A trailer jack swings up for towing about a short hollow pivot, which is to be designed here. It sits in a 65.5 mm hole in a fixed steel plate 5 mm thick. The jack's bracket, 5 mm thick with the same hole, turns on it against the plate's front face. A standard 65 mm external circlip, 2.5 mm thick, keeps the bracket on. Measured from that face, the tongue is 22 mm behind and the jack's tube 36 mm in front. The pivot carries up to 8.4 kN across its axis, where the lock pin's reaction adds to the 4,450 N load. A prying moment also pulls on one side of the ring with about 7 kN. It stands in rain and road salt; the yearly need is 60,000.

The pull on the ring tries to draw the pivot out of the plate, so it gets a flange behind: 68 mm across and 2 mm thick, bearing on the plate's back. A weld then fixes it. That asks for a weldable steel, here S355, zinc plated after welding.

It is turned, grooved and parted from tube in one chucking, so the groove runs true to the bearing surface. The groove follows DIN 471, 62 mm across and 2.65 mm wide. It starts 5.3 mm from the face, which leaves the 5 mm bracket free to turn. The nose ends at 12.5 mm, so 4.5 mm of metal backs the ring.

The bore is 54 mm, which leaves a 4 mm wall under the groove. If a quarter of the groove's 1.5 mm shoulder carries the 7 kN, the pressure is about 94 MPa. A 0.5 mm chamfer leads the bracket and the ring on.

The model, in CadQuery:

```python
"""Pivot sleeve."""

import cadquery as cq

PLAY = 0.1
BRACKET_T = 5
PLATE_T = 5
PIVOT_D, PIVOT_BORE, PIVOT_NOSE = 65, 54, 12.5
PIVOT_FLANGE_D = 68
PIVOT_FLANGE_T = 2
GROOVE_D = 62
GROOVE_W = 2.65
GROOVE_AT = BRACKET_T + 3 * PLAY


def make_ring(bore, outside, length):
    return cq.Workplane("XY").circle(outside / 2).circle(bore / 2).extrude(length)


flange = (
    cq.Workplane("XY", origin=(0, 0, -PLATE_T))
    .circle(PIVOT_FLANGE_D / 2)
    .extrude(-PIVOT_FLANGE_T)
)

sleeve = (
    cq.Workplane("XY", origin=(0, 0, -PLATE_T))
    .circle(PIVOT_D / 2)
    .extrude(PLATE_T + PIVOT_NOSE)
    .faces(">Z")
    .edges()
    .chamfer(0.5)
    .union(flange)
    .faces(">Z")
    .workplane()
    .hole(PIVOT_BORE)
    .cut(make_ring(GROOVE_D, PIVOT_FLANGE_D, GROOVE_W).translate((0, 0, GROOVE_AT)))
)

result = sleeve
```
